- A black mask round the touchscreen of a laboratory centrifuge. It hides the display's border and the gap beside it, and leaves the picture free to see and touch.
- Datum: the picture's centre. The picture is 154 x 86 mm.
- Display: 165 x 100 mm outside, in a 166 x 101 mm opening of the plastic surround.
- Surround: flat over 228 mm of width, from 59 mm above to 70 mm below the datum, with lower corners rounded to 32 mm. It gets a recess 0.8 mm deep, cut 0.4 mm outside the mask's outline all round, and the display's face is level with the recess floor.
- Use: gloved fingers pressing with about 1 N, and wiping with a damp cloth.
- Quantity: 300 a year.

Only a thin skin is wanted here, so I cut it by laser from 0.5 mm black polycarbonate film; 300 a year don't pay for a cutting die. Adhesive holds it down.

The recess is 0.8 mm deep, so the film lies up to 0.3 mm below the surround's face. Gloves and cloths then pass over its outer edge without lifting it. The window's edge has no such shelter: it stands 0.5 mm above the display. So the adhesive must cover the film's whole back, on the display's border too, to hold that edge down.

The window is an open hole of 155 x 87 mm, 0.5 mm clear of the picture on every side. Fingers touch the display itself, with no second layer to dull the touch. Round the hole the film covers 5 mm of the display's border at the sides and 6.5 mm above and below, and then the 0.5 mm gap.

Outside it measures 194 x 122 mm. That leaves 14 mm of film on the surround at each side for the adhesive. Top and bottom edges are bowed to a radius of 1,000 mm and the corners rounded to 23 mm, and the whole outline lies on the surround's flat.

The part in build123d (millimetres):

```python
"""Overlay. The origin is the middle of the outline, on the glued face; the picture's centre lies 3 mm above it, at y = 3."""

from build123d import *

UP = (0, 0, 1)
BASE = (Align.CENTER, Align.CENTER, Align.MIN)
CUT = Mode.SUBTRACT
OVERLAY_W, OVERLAY_H, OVERLAY_Y, OVERLAY_BOW, OVERLAY_CORNER = 194, 122, -81, 1000, 23
OVERLAY_T = 0.5
PICTURE, SCREEN_Y = (155, 87), -78


def slab(size, z0, z1, mode=Mode.ADD, centre=(0, 0)):
    with Locations((*centre, z0)):
        Box(*size, z1 - z0, align=BASE, mode=mode)


def overlay_outline(gap=0):
    with BuildSketch() as sketch:
        Rectangle(OVERLAY_W + 2 * gap, 2 * OVERLAY_H)
        for s in (-1, 1):
            with Locations((0, s * (OVERLAY_BOW - OVERLAY_H / 2))):
                Circle(OVERLAY_BOW + gap, mode=Mode.INTERSECT)
        fillet(sketch.vertices(), OVERLAY_CORNER + gap)
    return sketch.sketch


with BuildPart() as part:
    extrude(overlay_outline(), OVERLAY_T, dir=UP)
    slab(PICTURE, 0, OVERLAY_T, CUT, (0, SCREEN_Y - OVERLAY_Y))

result = part.part
```
